On the rear arm of a small camera quadcopter, a housing holds a video transmitter upright: a 20 x 30 mm board, 6.6 mm thick over its parts, that hangs from its SMA socket and gives off up to 2 W. The housing stands in a 14.4 x 26.4 mm opening through the 4 mm deck, with a 16.8 x 28.8 mm recess 1.5 mm deep in the underside and duct rims directly below; from the opening's centre at the underside, the antenna axis lies 6.5 mm forward. The socket's 6.35 mm thread is 9 mm long and must also take a 1.6 mm nut and 4 mm of antenna plug, and the 14 g antenna reaches 107 mm above the underside. One hundred are needed a year, and parked cars reach 70 °C.

The antenna's leverage ends in the roof, so that is the thickest part: 2.5 mm, with a 6.8 mm hole for the socket. The thread allows 9 − 1.6 − 4 = 3.4 mm, so the plug still seats clear of the nut.

Below it is a 14 x 26 mm box with 1.3 mm walls, 23 mm high, open at the bottom so that the board enters from below and hangs through the deck. Windows of 18 x 10.5 mm in both long sides let the heat out and show the lead's connector.

A flange 1.2 mm wide and 1.5 mm thick fills the deck's recess. The duct rims trap it there, so the housing needs no screws. It is printed in ABS, which stands the heat, and roof down so that the face under the nut is flat.

CAD program (build123d, mm):

```python
"""Transmitter holder."""

from build123d import *

UP = (Align.CENTER, Align.CENTER, Align.MIN)
WALL = 1.3  # two beads
DECK_T = 4
CANOPY_EDGE = 1
HOLDER_W, HOLDER_L, HOLDER_H, HOLDER_Y = 14, 26, 19, 67
HOLDER_CORNER, HOLDER_ROOF = 2, 2.5
HOLDER_FLANGE, HOLDER_FLANGE_T = 1.2, 1.5  # trapped between the deck and the ducts
WINDOW_L, WINDOW_H, WINDOW_Y, WINDOW_Z = 18, 10.5, 1.5, 6.75
ANTENNA_Y = 60.5
SMA_HOLE = 6.8

with BuildPart() as holder:
    with BuildSketch():
        RectangleRounded(HOLDER_W, HOLDER_L, HOLDER_CORNER)
    extrude(amount=DECK_T + HOLDER_H)
    fillet(holder.faces().sort_by(Axis.Z)[-1].edges(), CANOPY_EDGE)
    Box(HOLDER_W + 2 * HOLDER_FLANGE, HOLDER_L + 2 * HOLDER_FLANGE, HOLDER_FLANGE_T, align=UP)
    with BuildSketch():
        RectangleRounded(HOLDER_W - 2 * WALL, HOLDER_L - 2 * WALL, HOLDER_CORNER - WALL)
    extrude(amount=DECK_T + HOLDER_H - HOLDER_ROOF, mode=Mode.SUBTRACT)
    with BuildSketch(Plane.YZ):
        with Locations((WINDOW_Y, DECK_T + WINDOW_Z)):
            RectangleRounded(WINDOW_L, WINDOW_H, 1)
    extrude(amount=HOLDER_W, both=True, mode=Mode.SUBTRACT)
    with Locations((0, ANTENNA_Y - HOLDER_Y, DECK_T + HOLDER_H)):
        Hole(SMA_HOLE / 2, HOLDER_ROOF)

result = holder.part
```
